Upper deck of a racing quadcopter, carrying the battery. Datum: midway between the motors, nose toward -y, mm.
- Stands on four M2-tapped posts at (±12.25, -37.3) and (±9.75, 56.5).
- Pack: 45 g, 60 mm long, up to 22 mm wide, held by a strap 12 mm wide and 2 mm thick that passes beneath the deck. The strap must be able to shift 20 mm lengthwise, about y 10, as packs are moved for balance.
- The pack rests on two pads, 19 mm across by 10.4 mm, at y -6.6 and 26.6. A hard landing puts 31 N on the front pad and 13 N on the rear one.
- A battery plug of 10.2 x 5.2 mm comes up from below near y 43.5.
- The camera's lens rim swings up to the underside at y -34.8, and must stop there.
- Propeller discs pass 19.6 mm from the centreline.
- Low mass matters. 500 a year.

Bending between the posts governs. Supported at y -37.3 and 56.5, the plate sees about 770 N mm at the front pad. I mill it from 1.5 mm 7075-T6, which yields at about 500 MPa.

Three pockets, 17 mm wide and 0.8 mm deep, lighten the underside by 1.3 g. The section there, less the strap slots, reaches about 195 MPa, so the pockets are affordable. They also decide that the plate is machined upside down.

The strap slots are 39 x 2.4 mm: the 12 mm strap can travel more than 20 mm. The plate widens to 30 mm beside them, which leaves a 1.6 mm rim outside each slot and about 5 mm to the discs. The waist and the tail are 24.5 mm wide.

A 16 x 13 mm window passes the plug with its leads. The nose notch ends at y -35.8, so 1 mm of plate still lies over the lens rim as its stop.

CAD program (build123d, mm):

```python
"""Top plate."""

from build123d import *

M2_CLEAR = 2.2
PLATE_T = 1.5
FRONT_POST, REAR_POST = (12.25, -37.3), (9.75, 56.5)
WAIST, EAR = 12.25, 15  # half widths
NOSE_Y, NOTCH_Y, TAIL_Y = -40, -35.8, 59.3
NOSE = [(5, NOTCH_Y, 1.5), (10, NOSE_Y, 1.5), (EAR, NOSE_Y, 1.5), (EAR, -33.7, 1.5), (WAIST, -31.5, 1.3)]  # outlines are x, y, corner radius
TOP_OUTLINE = [*NOSE, (WAIST, -13.5, 1.5), (EAR, -11.5, 1.5), (EAR, 31.5, 1.5), (WAIST, 33.5, 1.5), (WAIST, TAIL_Y, 1.5), (7.8, TAIL_Y, 1.5), (4.5, 53, 1.5)]
SLOT_W = 2
VENT_FROM, VENT_L, VENT_ANGLE, VENT_PITCH, VENTS = (3.7, -31.2), 7.6, 43, 5.2, 3
BAY_Y = 10  # middle of the battery seat
STRAP_SLOT_X, STRAP_SLOT = 12.2, (39, 2.4)
PAD_OFFSET = 16.6
TIE_SLOT_L, TIE_SLOT_OFFSET = 10.5, 6.8  # one before and one behind each pad
LEAD_WINDOW_Y, LEAD_WINDOW = 43.5, (16, 13, 3)  # passes the XT30 plug
POCKET_W, POCKET_R, POCKET_DEPTH, POCKET_RIB = 17, 2, 0.8, 1  # underneath, between the tie slots
SIDES = (1, -1)


def both_sides(points):
    return [(side * x, y) for x, y in points for side in SIDES]


def outline(corners):
    """A face through corners (x, y, radius)."""
    with BuildSketch() as face:
        Polygon(*[corner[:2] for corner in corners], align=None)
        for x, y, radius in corners:
            if radius:
                fillet(face.vertices().sort_by_distance((x, y))[0], radius)
    return face.sketch


def symmetric(half):
    return outline([*half, *[(-x, y, radius) for x, y, radius in reversed(half) if x]])


POSTS = both_sides([FRONT_POST, REAR_POST])
PAD_YS = (BAY_Y - PAD_OFFSET, BAY_Y + PAD_OFFSET)
TIE_SLOT_YS = [y + end * TIE_SLOT_OFFSET for y in PAD_YS for end in (-1, 1)]

vent = Vector(VENT_FROM) + Vector(VENT_L / 2, 0).rotate(Axis.Z, VENT_ANGLE)
with BuildPart() as plate:
    with BuildSketch():
        add(symmetric(TOP_OUTLINE))
        for side in SIDES:
            with Locations(*[(side * vent.X, vent.Y + k * VENT_PITCH) for k in range(VENTS)]):
                SlotCenterToCenter(VENT_L, SLOT_W, rotation=side * VENT_ANGLE, mode=Mode.SUBTRACT)
        with Locations(*both_sides([(STRAP_SLOT_X, BAY_Y)])):
            SlotOverall(*STRAP_SLOT, rotation=90, mode=Mode.SUBTRACT)
        with Locations(*[(0, y) for y in TIE_SLOT_YS]):
            SlotOverall(TIE_SLOT_L, SLOT_W, mode=Mode.SUBTRACT)
        with Locations((0, LEAD_WINDOW_Y)):
            RectangleRounded(*LEAD_WINDOW, mode=Mode.SUBTRACT)
    extrude(amount=PLATE_T)
    with BuildSketch():
        for front, rear in zip(TIE_SLOT_YS, TIE_SLOT_YS[1:]):
            with Locations((0, (front + rear) / 2)):
                RectangleRounded(POCKET_W, rear - front - SLOT_W - 2 * POCKET_RIB, POCKET_R)
    extrude(amount=POCKET_DEPTH, mode=Mode.SUBTRACT)
    with Locations(*POSTS):
        Hole(M2_CLEAR / 2)

result = plate.part
```
